The film reel turns on a fixed spindle 20 mm in diameter, and this sleeve is the reel's hub. All positions are from the middle of the 170 mm wide film roll.

- Two cones with 32 mm bores wedge into the roll's core. Each covers the hub from 57 to 111 mm out and a set screw locks it at 104 mm. A cone has to slide off by hand for a new roll.
- Two sintered bronze bushes, 20 x 26 x 40 mm, carry the hub on the spindle. Their outer ends lie 111 mm out.
- At 111 mm a fixed collar with a 29 mm recess bears on one end. On the other end rubs a 50 mm brake washer, pressed by a spring with 4.6 N/mm x 8 mm = 37 N.

A full roll weighs about 8 kg. Food powder hangs in the air, and the machine is wiped down. We need 300 a year.

The cones and the bushes set both diameters, so a 304 tube with a 25 mm bore, bought slightly over 32 mm outside to leave stock for grinding, needs little turning. It resists wiping and needs no coating that the cones could scrape off.

The outside is ground to 31.96 mm. That leaves 0.04 mm in the cones' bores, so they slide for a roll change and still run true, as long as no screw mark stands proud.

Each end is bored to 26 mm, 40.5 mm deep. The bush goes in flush with 0.5 mm to spare behind it, and the middle of the tube stays at 25 mm. The locking screws press 7 mm from the ends, where a bush backs the 3 mm wall. They bite into the steel there, and on the plain ground surface a burr more than 0.04 mm high would jam the cone on its way off. So a groove 8 mm wide and 0.3 mm deep is turned round each end, with its middle 7 mm in, and a burr up to 0.3 mm high stays clear of the cone's bore. That still leaves 2.7 mm of wall over the bush. The groove's sides slope at 45°, so that the edge of the bore rides over them and doesn't catch.

The length is 222 mm, so the ends finish level with the cones and give the collar and the brake washer flat faces to run on.

Strength decides nothing here. Even with the whole roll hung at mid-length, 40 N x 91 mm / 2,005 mm³ = 1.8 N/mm².

The part in CadQuery (millimetres):

```python
"""Reel sleeve, along z; the middle of the film roll lies at z = 145."""

import cadquery as cq

FILM_X = 145
WEB = 170
RUN_FIT = 0.04  # a rod or shaft that slides or turns in its bore

ROLL_X = (FILM_X - WEB / 2, FILM_X + WEB / 2)
CONE_HUB = 26
SLEEVE_D = 32
SLEEVE_BORE = 25
SCREW_IN = 7  # the cones' set screws, from the sleeve's ends
GROOVE_W, GROOVE_DEEP = 8, 0.3  # under each screw, so that its burr doesn't jam the cone

sleeve = (
    cq.Workplane("XY", origin=(0, 0, ROLL_X[0] - CONE_HUB))
    .circle((SLEEVE_D - RUN_FIT) / 2)
    .extrude(WEB + 2 * CONE_HUB)
    .faces("|Z")
    .edges()
    .chamfer(0.5)
    .faces(">Z")
    .workplane()
    .cboreHole(SLEEVE_BORE, 26, 40.5)
    .faces("<Z")
    .workplane()
    .hole(26, 40.5)
)

r, half = (SLEEVE_D - RUN_FIT) / 2, GROOVE_W / 2
for z in (ROLL_X[0] - CONE_HUB + SCREW_IN, ROLL_X[1] + CONE_HUB - SCREW_IN):
    groove = (  # its sides slope at 45 degrees, and run on 1 mm outside the sleeve
        cq.Workplane("XZ")
        .polyline([
            (r - GROOVE_DEEP, z - half + GROOVE_DEEP),
            (r - GROOVE_DEEP, z + half - GROOVE_DEEP),
            (r + 1, z + half + 1),
            (r + 1, z - half - 1),
        ])
        .close()
        .revolve(360, (0, 0, 0), (0, 1, 0))
    )
    sleeve = sleeve.cut(groove)

result = sleeve
```
